A hip exoskeleton pushes on the front of each thigh through a thin metal shell. This pad lies between shell and leg.

Datum: the cuff's pivot, on the outside of the thigh.

- The shell's inner face is flat up to 36 mm in front of the pivot. It then turns 90 degrees on a 53 mm radius, runs 16 mm flat across the front, turns 22 degrees on a 63 mm radius and ends 22 mm further on. It is 54 mm high.
- Past the shell, a 38 mm strap and its buckle carry on round the thigh, to 78 degrees from the front flat.
- Behind the shell's start, a bracket with a screw head reaches 30 mm behind the pivot.
- The push is up to 156 N, repeated at every step.
- It is worn over work trousers, with sweat and rain.
- 200 a year.

The leg should feel neither the shell's edges nor the buckle. The pad is foam, 6 mm thick and 78 mm high, so it stands 12 mm past the shell above and below. Only the 54 mm that the shell backs can carry the push. If only 60 mm of its length does so, the pressure is 156 / (54 x 60) = 0.048 MPa.

It starts 30 mm behind the pivot, over the bracket and its screw head. It then follows the shell's inside to the front flat, bends on through 78 degrees and runs a further 34 mm, to lie under the buckle. Flat, that is a strip about 276 mm long, with corners rounded to 18 mm.

On the tighter bend the inner face is 47 mm in radius and the outer 53. Bent cold, the foam would crease on the leg's side, so it is cut flat and formed hot.

The model, in OpenSCAD:

```openscad
// Thigh pad. The origin is not the cuff's pivot but the pad's rear end, 30 mm behind it, at mid-height on the face toward the shell.
// x runs forward from there, y along the height and z toward the leg.

$fn = 180;

BRACKET_FRONT = 36;
BRACKET_BACK = 30;
THIGH_SHELL_T = 3.04;
THIGH_R1 = 56;
THIGH_FRONT = 16;
THIGH_R2 = 66;
CUFF_BUCKLE_WRAP = 78;
THIGH_PAD_T = 6;
THIGH_PAD_H = 78;
THIGH_PAD_END = 34;
CORNER = 18;
eps = 0.01;

// Outer radii and centres of the two bends, in the XZ plane
outer1 = THIGH_R1 - THIGH_SHELL_T;
outer2 = THIGH_R2 - THIGH_SHELL_T;
centre1 = [BRACKET_FRONT + BRACKET_BACK, outer1];
centre2 = centre1 + [outer1 - outer2, THIGH_FRONT];

function arc(centre, r, from, to) =
    let (n = ceil($fn * (to - from) / 360))
    [for (i = [0:n]) let (a = from + (to - from) * i / n) centre + r * [cos(a), sin(a)]];

// One face of the sheet from the rear end to the front end, at a depth from the outer face
function sheet_face(depth) = concat(
    [[0, depth]],
    arc(centre1, outer1 - depth, -90, 0),
    arc(centre2, outer2 - depth, 0, CUFF_BUCKLE_WRAP),
    [centre2 + (outer2 - depth) * [cos(CUFF_BUCKLE_WRAP), sin(CUFF_BUCKLE_WRAP)]
             + THIGH_PAD_END * [-sin(CUFF_BUCKLE_WRAP), cos(CUFF_BUCKLE_WRAP)]]
);

module formed() {
    outside = sheet_face(0);
    inside = sheet_face(THIGH_PAD_T);
    rotate([90, 0, 0])
        linear_extrude(THIGH_PAD_H, center = true)
            polygon(concat(outside, [for (i = [len(inside) - 1:-1:0]) inside[i]]));
}

// What the rounding takes off the two corners of an end at x = 0
module corner_waste() {
    translate([0, 0, -eps])
        linear_extrude(THIGH_PAD_T + 2 * eps)
            for (side = [0, 1])
                mirror([0, side])
                    translate([CORNER, THIGH_PAD_H / 2 - CORNER])
                        difference() {
                            translate([-CORNER - eps, 0])
                                square(CORNER + eps);
                            circle(CORNER);
                        }
}

module thigh_pad() {
    difference() {
        formed();
        corner_waste();
        translate([centre2[0], 0, centre2[1]])
            rotate([0, -90 - CUFF_BUCKLE_WRAP, 0])
                translate([THIGH_PAD_END, 0, -outer2])
                    mirror([1, 0, 0])
                        corner_waste();
    }
}

thigh_pad();
```
